Two of these keys, on opposite sides, keep a press ram from turning with its screw while it slides through the housing. Radii are from the ram's axis.

1. Ram: a round-ended pocket, 44 x 20 mm, long side along the ram, floor at radius 68, open at radius 74.5. In the floor are two M5 threads, 20 mm apart and 8 deep.
2. Housing: steel bore of radius 75, with a greased groove 20 mm wide and its floor at radius 81.
3. Torque: 161 N m at most, shared by both keys; one alone must survive it.
4. Sliding speed 56 mm/s over 330 mm.
5. The key should wear before the groove does.
6. 160 pieces a year.

The key has to slide under load and wear first, so it is phosphor bronze against the steel groove. Both flanks and the holes are milled from one zero, because the flanks decide how far the ram can turn.

In plan it is 43.92 x 19.92 mm with round ends, the shape that an end mill leaves in the pocket. The pocket holds it 6.5 mm deep and takes the side load, so the screws only keep it down.

At 12 mm high, it reaches radius 80, 1 mm short of the groove's floor. Less a 0.5 mm chamfer, each flank bears 4.5 mm high and 24 mm long. Shared torque makes 161,000 / (2 × 77) = 1.0 kN, or 10 MPa. One key alone sees 19 MPa.

Two counterbores, 10 mm across and 6 deep, sink the M5 heads 1 mm below the top, clear of the groove.

The model, in CadQuery:

```python
"""Guide key. Its underside, z = 0, lies on the pocket's floor at radius 68; z points away from the ram's axis and x runs along the ram."""

import cadquery as cq

CLEARANCE = {2: 2.2, 4: 4.5, 5: 5.5, 6: 6.6, 8: 9, 10: 11}
RUNNING_PLAY = 0.08
EDGE = 0.5
GROOVE_W = 20
GUIDE_L = 44
GUIDE_T = 12
GUIDE_SCREW_GAP = 20
GUIDE_SINK_D = 10
GUIDE_SINK = 6

GUIDE_HOLES = [(side * GUIDE_SCREW_GAP / 2, 0) for side in (-1, 1)]

key = (
    cq.Workplane("XY")
    .slot2D(GUIDE_L - RUNNING_PLAY, GROOVE_W - RUNNING_PLAY)
    .extrude(GUIDE_T)
    .faces("<Z or >Z")
    .edges()
    .chamfer(EDGE)
    .faces(">Z")
    .workplane(origin=(0, 0, GUIDE_T))
    .pushPoints(GUIDE_HOLES)
    .cboreHole(CLEARANCE[5], GUIDE_SINK_D, GUIDE_SINK)
)

result = key
```
